Each finger of a small robot hand starts from a fixed root, the subject of this brief; four per hand make 2,000 a year. Measure from the knuckle's axis. The root sits on a plate 5 mm to the palm side, which ends 5.5 mm behind the axis and has M1.6 threads 8 and 13 mm behind it. A pin of 2.95 mm runs through the knuckle and carries the next link, a channel whose cheeks stand 5.9 mm apart on the pin. When the finger is straight, that link's floor has its inner face 4.2 mm to the palm side and begins 4.8 mm ahead. The root must stop the joint at straight and let it curl at least 80 degrees. A strap, 3.5 x 0.4 mm, runs lengthwise between pin and plate and must not catch. A cover lies 2.8 mm to the back of the axis, and the fingers are 9.5 mm apart. A blocked finger presses 83 N into the pivot.

With the strap running lengthwise inside, the natural shape is a channel, folded from 0.8 mm aluminium 5052-H32. It is 5.6 mm wide, which leaves 0.3 mm of end float on the pin. The pivot is reamed to 3 mm through both cheeks after folding, so the holes line up. The pin, chamfered at its ends, bears on about 0.65 mm of each cheek, so 83 N presses them with 83 / (2 × 0.65 × 2.95) = 22 MPa.

The stop costs no extra part. Each cheek runs on past the pivot as a toe, 6.2 mm long, which lands at the edge of the next link's floor when the finger is straight and overlaps it by 1.4 mm. The root's own floor ends 4.2 mm behind the pivot, so the joint can curl 87 degrees before the floors meet.

Two countersunk screws hold the root and centre it on the plate. Their heads lie flush, and the strap slides over them. The cheeks are rounded at 2.5 mm about the pivot, and their back edges run on at that height, 0.3 mm under the cover.

CAD program (CadQuery, mm):

```python
"""Finger root."""

from math import radians, tan
import cadquery as cq


class Channel:
    def __init__(self, width, ear, hole, gap):
        self.width = width  # over the cheeks
        self.ear = ear  # ear radius
        self.hole = hole  # pivot hole
        self.gap = gap  # pivot to the end of the floor


LINK_SHEET = 0.8
NARROW = Channel(5.6, 2.5, 3, 4.2)  # its holes are reamed in line
WIDE = Channel(7.6, 2.2, 1.7, 4.8)
LINK_DEPTH = 5  # pivot to the outside of the floor
FLOOR, CHEEK_FOOT = LINK_DEPTH - LINK_SHEET, LINK_DEPTH - 2 * LINK_SHEET  # the inside of the floor, and where the bend of a cheek begins
TOE_L, TOE_H, TOE_R = 6.2, 1.4, 0.5  # a narrow cheek runs on past its pivot, and lands in the wide link when the joint is straight
TOE_WRAP = 22  # degrees of its cheek's bend that a toe takes with it
ROOT_L, ROOT_HOLES = 15.5, (-8, -13)
SINK_D = 2.6


def channel_section(inside, t):
    """The closed section of a folded strip; the outline of the cheeks cuts the U from it."""
    hollow = cq.Sketch().rect(*inside).vertices().fillet(t).reset()
    return (
        cq.Sketch()
        .rect(inside[0] + 2 * t, inside[1] + 2 * t)
        .vertices()
        .fillet(2 * t)
        .reset()
        .face(hollow, mode="s")
    )


def link_section(kind):
    return channel_section((4 * FLOOR, kind.width - 2 * LINK_SHEET), LINK_SHEET)


def cheek_end(kind):
    """The end of a narrow cheek, from the floor, which lies toward -x, round the pivot, with the toe that stops its joint at straight."""
    plane = cq.Workplane("XY", origin=(0, 0, -kind.width))
    toe = (
        plane.polyline([(0, -kind.ear / 2), (TOE_L, FLOOR - TOE_H), (TOE_L, FLOOR), (kind.ear, FLOOR), (0, CHEEK_FOOT), (0, 0)])
        .close()
        .extrude(2 * kind.width)
        .edges("|Z and >X")
        .fillet(TOE_R)
    )
    neck = (
        plane.polyline([(-kind.gap, -kind.ear), (0, -kind.ear), (0, CHEEK_FOOT), (-kind.gap, CHEEK_FOOT)])
        .close()
        .extrude(2 * kind.width)
    )
    ear = plane.circle(kind.ear).extrude(2 * kind.width)
    pivot = plane.circle(kind.hole / 2).extrude(2 * kind.width)
    return neck.union(ear).union(toe).cut(pivot)


def under_toes():
    """The room under a pair of toes, whose lower edges are cut square to the sheet."""
    centre = NARROW.width / 2 - 2 * LINK_SHEET
    spread = centre + 2 * LINK_SHEET / tan(radians(TOE_WRAP))
    return (
        cq.Workplane("YZ")
        .polyline([(CHEEK_FOOT, -centre), (LINK_DEPTH, -spread), (LINK_DEPTH, spread), (CHEEK_FOOT, centre)])
        .close()
        .extrude(TOE_L)
    )


kind = NARROW

cheek = (
    cq.Workplane("XY", origin=(-ROOT_L, -kind.ear, -kind.width))
    .rect(ROOT_L - kind.gap, 2 * LINK_DEPTH, centered=False)
    .extrude(2 * kind.width)
    .edges("|Z and <X and <Y")
    .fillet(1)
    .union(cheek_end(kind))
)

root = (
    cq.Workplane("YZ", origin=(-2 * ROOT_L, -FLOOR, 0))
    .placeSketch(link_section(kind))
    .extrude(4 * ROOT_L)
    .intersect(cheek)
    # countersunk from inside the floor
    .copyWorkplane(cq.Workplane("XZ", origin=(0, FLOOR, 0)))
    .pushPoints([(x, 0) for x in ROOT_HOLES])
    .cskHole(WIDE.hole, SINK_D, 90)
    .cut(under_toes())
)

result = root
```
